- Closes the left side of a robot's shoulder casting, over a moving cable harness, and is seen by every customer.
- Datum: the shoulder axis on the casting's flat side face; x forward, z up.
- The face's outline: a 58 mm radius about (0, 0) and a 52 mm radius about (-49, -95), joined behind by a bulging arc of 300 mm radius and in front by a hollow one of 150 mm.
- The casting's rim is 7.5 mm wide. Its six M3 threads lie at (-88.6, -122.8), (-40.6, -142.7), (-60.1, 7.9), (-82.7, -38.5), (14.2, -69.2) and (-1, -103.4).
- The harness stands up to 23 mm out from the face near the axis, and must not rub.
- No working load, only knocks and handling. Warm inside, dry indoor air.
- 400 a year, removed for service.

The cover carries nothing but has to look good, take knocks and clear the cables. ABS does this and takes paint. The double-curved outline would be slow to form in sheet, so it is injection moulded with an even 2.5 mm wall.

An 8 mm flange follows the casting's rim and takes the six screws. Inside it the cover rises to 31.5 mm, which leaves 29 mm of room and about 6 mm over the harness. The raised walls lean 3° so that the part leaves the mould. A 6 mm chamfer and 2.5 mm rounds soften the outer edge.

Where the wall meets the flange, the hollow corner has a 1.25 mm radius and the corner behind it 3.75 mm, so the thickness stays even round the bend. The screw holes are 3.8 mm, to allow for moulding scatter and for growth when warm.

The part in CadQuery (millimetres):

```python
"""Left turret cover. z = 0 lies on the casting's side face and +z points out of it; x points forward and y down, and the shoulder axis stands at (68, -365)."""

import math
import cadquery as cq

J2 = (68, 365)  # shoulder axis, before the cover is mirrored: forward of the robot's upright axis, above the floor
DRAFT = 1  # degrees; the edge of the flange leans by it


def polar(r, angle, at=(0, 0)):
    return at[0] + r * math.cos(math.radians(angle)), at[1] + r * math.sin(math.radians(angle))


def lean(height):
    return height * math.tan(math.radians(DRAFT))


TURRET_CHAMFER = 6
COVER_WALL, COVER_BAND, COVER_DRAFT = 2.5, 8, 3  # band: the flange round the raised part
COVER_ROUND = (2.5, 1)  # outside and inside
COVER_ROOT = COVER_WALL / 2  # the hollow corner where a wall stands on a flange or floor; the corner behind it is a wall rounder
COVER_HOLE = 3.8  # for M3, with room for the moulding's scatter and its growth when warm
SCREW_INSET = 3.6
BARREL_R, HEEL, HEEL_R, BACK_R, THROAT_R = 58, (19, 270), 52, 300, 150  # the teardrop: two circles, the arc behind and the hollow arc in front
TURRET_COVER = 31.5


def blend_centre(a, b, radius):
    """The centre of the arc that touches the circles a and b, (x, y, r); a negative radius is hollow."""
    p, q = cq.Vector(*a[:2]), cq.Vector(*b[:2])
    span, da, db = (q - p).Length, abs(radius - a[2]), abs(radius - b[2])
    along = (da**2 - db**2 + span**2) / (2 * span)
    way = (q - p).normalized()
    centre = p + way * along + cq.Vector(-way.y, way.x) * math.copysign(math.sqrt(da**2 - along**2), radius)
    return centre.x, centre.y


THROAT = blend_centre((*HEEL, HEEL_R), (*J2, BARREL_R), -THROAT_R)
BACK = blend_centre((*J2, BARREL_R), (*HEEL, HEEL_R), BACK_R)
TURRET_COVER_SCREWS = [polar(HEEL_R - SCREW_INSET, a, HEEL) for a in (215, 280)] + [polar(BACK_R - SCREW_INSET, a, BACK) for a in (149, 159)] + [polar(THROAT_R + SCREW_INSET, a, THROAT) for a in (149, 163)]


def arc_points(centre, radius, start, end):
    """Start, middle and end of the arc that runs from the circle round start to the circle round end."""
    c, p, q = cq.Vector(*centre), cq.Vector(*start), cq.Vector(*end)
    return [c + (v - c).normalized() * radius for v in (p, (p + q) * 0.5, q)]


def teardrop(inset, height):
    """The cover's outline, drawn in by inset, at this height."""
    back = arc_points(BACK, BACK_R - inset, J2, HEEL)
    throat = arc_points(THROAT, THROAT_R + inset, HEEL, J2)
    return (
        cq.Workplane("XY", origin=(0, 0, height))
        .moveTo(back[0].x, back[0].y)
        .threePointArc(back[1], back[2])
        .tangentArcPoint(throat[0], relative=False)
        .threePointArc(throat[1], throat[2])
        .tangentArcPoint(back[0], relative=False)
        .close()
        .val()
    )


def ruled(rows):
    """A solid through the outline at several (inset, height)."""
    return cq.Workplane(obj=cq.Solid.makeLoft([teardrop(inset, height) for inset, height in rows], True))


def is_upper_level(edge):
    return abs(edge.startPoint().z - edge.endPoint().z) < 0.01 and edge.Center().z > 1


def cover_dome(height, chamfer, wall=0.0):
    """A side cover's raised part, or with wall, the room in it."""
    foot, slope = COVER_BAND + wall, math.tan(math.radians(COVER_DRAFT))
    knee = height - chamfer - wall * math.tan(math.pi / 8)
    return (
        ruled([(foot, 0), (foot + slope * knee, knee), (foot + slope * knee + height - wall - knee, height - wall)])
        .edges()
        .filter(is_upper_level)
        .fillet(COVER_ROUND[bool(wall)])
    )


def cover_outside(height, chamfer):
    return (
        ruled([(0, 0), (lean(COVER_WALL), COVER_WALL)])
        .union(cover_dome(height, chamfer))
        .faces("|Z")
        .faces(">Z[1]")  # the top of the flange
        .wires(cq.selectors.LengthNthSelector(0))
        .edges()
        .fillet(COVER_ROOT)
    )


def side_cover(height, chamfer, screws):
    holes = cq.Workplane("XY").pushPoints(screws).circle(COVER_HOLE / 2).extrude(COVER_WALL)
    return (
        cover_outside(height, chamfer)
        .cut(cover_dome(height, chamfer, COVER_WALL))
        .faces("<Z")
        .wires(cq.selectors.LengthNthSelector(0))
        .edges()
        .fillet(COVER_ROOT + COVER_WALL)
        .cut(holes)
    )


def make_right_turret_cover():
    return side_cover(TURRET_COVER, TURRET_CHAMFER, TURRET_COVER_SCREWS)


result = make_right_turret_cover().mirror("XZ")
```
